- Closes the underside of a tapered beam support so that it resists twisting.
- Datum: pedestal centre, top of its shelf.
- It fits between two 8 mm side plates whose inner faces are 134 mm apart. Their lower edge slopes from x = -858, z = 227 to x = -121, z = 66. From there one end rises upright to the beam's underside at z = 269, and the other drops upright to the shelf at z = 0.
- Twist: 230 N m, from arms that overhang to one side.
- Three air lines (10, 6 and 6 mm) and a 10 mm cable come from below and go straight up into a 46 mm opening in the beam at x = -545, y = 12. Where they pass through this part, a rubber grommet with a 63 mm bore keeps them off the steel edge; it is made for a 68 mm hole in a 5 mm wall.
- Painted mild steel around it; 200 a year.

A closed box turns twist into shear along its walls. It is smallest at the tip, where 34 mm of depth and 142 mm between the side plates' middles enclose 4,800 mm². There, 230 N m makes 24 N/mm, or 5 MPa in a 5 mm plate.

One S235 strip covers tip, slope and root. It is laser cut and folded twice to a 6 mm inner radius, which saves two welded corners. It sits 9 mm inside the side plates' ends and about 10 mm above their sloping edge, so a fillet weld can lie in the corner from outside.

The hole for the lines is 68 mm, to suit their grommet, directly under the beam's opening. It is wider than that opening so that the lines can begin to bend on their way in. It is cut with the flat blank, away from both folds.

The model, in CadQuery:

```python
"""Support belly."""

import cadquery as cq

SUPPORT_H, SUPPORT_W, SUPPORT_T = 269, 150, 8
SUPPORT_TIP, SUPPORT_TIP_H, SUPPORT_ROOT, SUPPORT_NECK = -858, 42, 121, 66
WEB_T, WEB_R, WEB_INSET = 5, 6, 9  # plates between the support's sides
WEB_W = SUPPORT_W - 2 * SUPPORT_T
CABLE_WAY = (-545, 12)
BELLY_TIP = cq.Vector(SUPPORT_TIP + WEB_INSET, CABLE_WAY[1], SUPPORT_H - SUPPORT_TIP_H + 8)
BELLY_ROOT = cq.Vector(WEB_INSET - SUPPORT_ROOT, CABLE_WAY[1], SUPPORT_NECK + 8)
BELLY_RUN = (BELLY_ROOT - BELLY_TIP).normalized()
BELLY_WAY, BELLY_WAY_D = BELLY_TIP + BELLY_RUN * 313, 68


def bends(*corners):
    """Selects the edges across the sheet at the corners (x, z)."""
    first, second = [cq.selectors.NearestToPointSelector((x, 0, z)) for x, z in corners]
    return first + second


tip, root = BELLY_TIP, BELLY_ROOT
rise = WEB_T * BELLY_RUN.x / (1 - BELLY_RUN.z)  # from a lower corner to the upper one

lower = [(tip.x, SUPPORT_H), (tip.x, tip.z), (root.x, root.z), (root.x, 0)]
upper = [
    (tip.x + WEB_T, SUPPORT_H),
    (tip.x + WEB_T, tip.z + rise),
    (root.x + WEB_T, root.z + rise),
    (root.x + WEB_T, 0),
]

belly = (
    cq.Workplane("XZ")
    .polyline(lower + upper[::-1])
    .close()
    .extrude(WEB_W / 2, both=True)
    .edges(bends(upper[1], lower[2]))
    .fillet(WEB_R)
    .edges(bends(lower[1], upper[2]))
    .fillet(WEB_R + WEB_T)
)

# way for the air lines and cables
way = (
    cq.Workplane(cq.Plane(origin=BELLY_WAY, xDir=(0, 1, 0), normal=BELLY_RUN.cross(cq.Vector(0, 1, 0))))
    .circle(BELLY_WAY_D / 2)
    .extrude(WEB_T)
)

result = belly.cut(way)
```
